Four of these join an airship's gondola to its soft belly. One design must serve all four corners.

Zero is on the skin, in the plane of the inner face of the gondola's side plate; y points outboard, z up. The plate is 3 mm thick. Its corner has an M3 screw along y, at z = −22. The skin rises outboard by 8.1°, and its slope fore and aft changes from place to place, by 7.7° at the front corners and 3.7° at the rear. On the skin are a 0.5 mm patch and a hook-and-loop disc, 3 mm thick and 44 mm across, which your part sticks to. A 1.5 mm safety cord ties on close by, outboard of the plate. Allow for a 15 N pull, and a 40 N push in a hard landing. Indoors; 120 a year.

A leaning sole, an upright lug and a cord hole in one light piece suit sintered PA12, with no mould to pay for.

The sole is a disc, 44 mm across to use the whole pad, and 2.5 mm thick. It leans 8.1° to lie flat on the skin. A 15 N pull over its 1,520 mm² is only 0.01 MPa on the hook-and-loop.

The lug lies against the plate's outer face and is 4 mm thick. It has a single 3.4 mm hole, so the foot can pitch about the screw to suit the slope before it is tightened. The foot is alike fore and aft, so turned half round it fits the other side.

The lug stands about 5 mm off the sole's centre. A 40 N push bends it by 200 N mm; where it meets the sole it is 27 mm wide, which gives about 3 MPa. The lug is weakest at the screw, where the hole leaves 10.6 mm of its width: the same bending gives at most about 7 MPa there, still little for PA12.

A 3 mm web outboard braces the sole and holds the cord in a 3.4 mm hole.

CAD program (build123d, mm):

```python
"""Gondola foot. For the port side; its origin lies on the skin, in the plane of the side frame's inner face."""

from build123d import *

PATCH_T = 0.5
FOOT_D, FOOT_T, FOOT_PAD_T, FOOT_LEAN, FOOT_DROP, FOOT_LUG_T, FOOT_LUG_R = 44, 2.5, 3, 8.1, 22, 4, 7
FOOT_CORD_AT = (14, -9)
CORD_HOLE = 3.4
SIDE_T = 3
M3_CLEAR = 3.4
CUT = Mode.SUBTRACT

sole = Plane.XY.rotated((FOOT_LEAN, 0, 0)).offset(-PATCH_T - FOOT_PAD_T)
with BuildPart() as foot:
    with BuildSketch(Plane.XZ.offset(-SIDE_T)):
        Polygon((-16, 0), (-FOOT_LUG_R, -FOOT_DROP), (FOOT_LUG_R, -FOOT_DROP), (16, 0), align=None)
        with Locations((0, -FOOT_DROP)):
            Circle(FOOT_LUG_R)
            Circle(M3_CLEAR / 2, mode=CUT)
    extrude(amount=-FOOT_LUG_T)
    with BuildSketch(Plane.YZ):  # web with the cord's hole
        Polygon((SIDE_T + 1, 0), (SIDE_T + 1, -16), (16, -14), (20, -10), (20, 0), align=None)
        with Locations(FOOT_CORD_AT):
            Circle(CORD_HOLE / 2, mode=CUT)
    extrude(amount=1.5, both=True)
    split(bisect_by=sole, keep=Keep.BOTTOM)
    with BuildSketch(sole):
        Circle(FOOT_D / 2)
    extrude(amount=-FOOT_T)

result = foot.part
```
